- Rear wall of a niche between two equipment racks; it carries the compressed air service unit.
- Datum: the wall's front face, midway between the racks, at deck height; x to the rear, y to the operator's left, z up.
- It goes in from the front between posts 196 mm apart.
- Foot: a sheet floor turns up behind the wall, with M4 threads at y ±71, z 12. Its inner bend reaches z 4.
- Top: a fixed lip behind the wall has an M4 thread at y 0, z 340.
- Air unit, 1.6 kg: M5 screws at y 44 and -63, z 248. Three ports at y 76, -5 and -82, z 234 carry 17 mm hexagon fittings, which pass through the wall.
- A cable coupling, 60 mm long and 14 mm thick, lies across the top at z 371.
- Plugging a hose pushes with 50 N.
- 12 a year.

Hoses are pushed in at z 234, well above the foot. Held only there, a 2 mm wall would give almost 7 mm under 50 N. With the third screw at z 340 it gives about 1 mm, so 2 mm DC01 is enough.

The sheet is laser cut and folded, 194 mm wide, which leaves 1 mm on each side between the posts. It starts at z 5, just clear of the floor's bend. At z 371 it folds forward by 40 mm to make a ledge for the coupling, and a 21 mm lip stiffens the ledge's front edge.

The three port holes are 22 mm. A 17 mm hexagon measures 19.6 mm across its corners, so the air unit goes on with its fittings already in place.

M5 threads cut in the sheet would have only 2.5 turns. Two 6.4 mm holes take clinch nuts instead. Three 4.5 mm holes pass the M4 fixing screws.

The part in FreeCAD (millimetres):

```python
"""Niche back."""

import FreeCAD as App
import Part
from FreeCAD import Vector

REAR = Vector(1, 0, 0)
LEFT = Vector(0, 1, 0)
CLEAR = {2: 2.4, 2.5: 2.9, 3: 3.4, 4: 4.5, 5: 5.5, 6: 6.6, 8: 9, 16: 20}

SKIRT_Z = 80
SHEET = 2
CLINCH_HOLE = 6.4
TUBE = 80
DECK_Z = SKIRT_Z + TUBE
NICHE_Y = 98
NICHE_TOP = 531
NICHE_SCREWS = [(0, -71, 12), (0, 71, 12)]
NICHE_TOP_SCREW = (0, 0, 340)
AIR_Z = 394
AIR_SCREWS = [(-44, 14, 53), (63, 14, 53)]
AIR_PORTS = {"inlet": (-76, 0, 0), "isolators": (5, 0, 0), "valves": (82, 0, 0)}


def folded(near, far, width, t=SHEET, bend=1):
    """Sheet bent at a radius of bend thicknesses; near is its outer side, far its inner side."""
    inner, outer = bend * t, (bend + 1) * t
    points = [Vector(x, -width / 2, z) for x, z in near + far[::-1]]
    outline = Part.makePolygon(points + points[:1])
    sheet = Part.Face(outline).extrude(LEFT * width)
    for corners, radius in ((far[1:-1], inner), (near[1:-1], outer)):
        centres = [Vector(x, 0, z) for x, z in corners]
        edges = [e for e in sheet.Edges if any(e.CenterOfMass.distanceToPoint(c) < 1e-4 for c in centres)]
        sheet = sheet.makeFillet(radius, edges)
    return sheet


def holes(shape, d, points, depth, way):
    return shape.cut([Part.makeCylinder(d / 2, depth, Vector(*p), way) for p in points])


top = NICHE_TOP - DECK_Z
part = folded(
    [(SHEET, 5), (SHEET, top), (-38, top), (-38, top - 21)],
    [(0, 5), (0, top - SHEET), (-38 + SHEET, top - SHEET), (-38 + SHEET, top - 21)],
    2 * NICHE_Y - 2,
)
part = holes(part, CLEAR[4], [*NICHE_SCREWS, NICHE_TOP_SCREW], SHEET, REAR)
for d, points in ((CLINCH_HOLE, AIR_SCREWS), (22, AIR_PORTS.values())):
    part = holes(part, d, [(0, -u, AIR_Z + v - DECK_Z) for u, v, _ in points], SHEET, REAR)

result = part
Part.show(result)
```
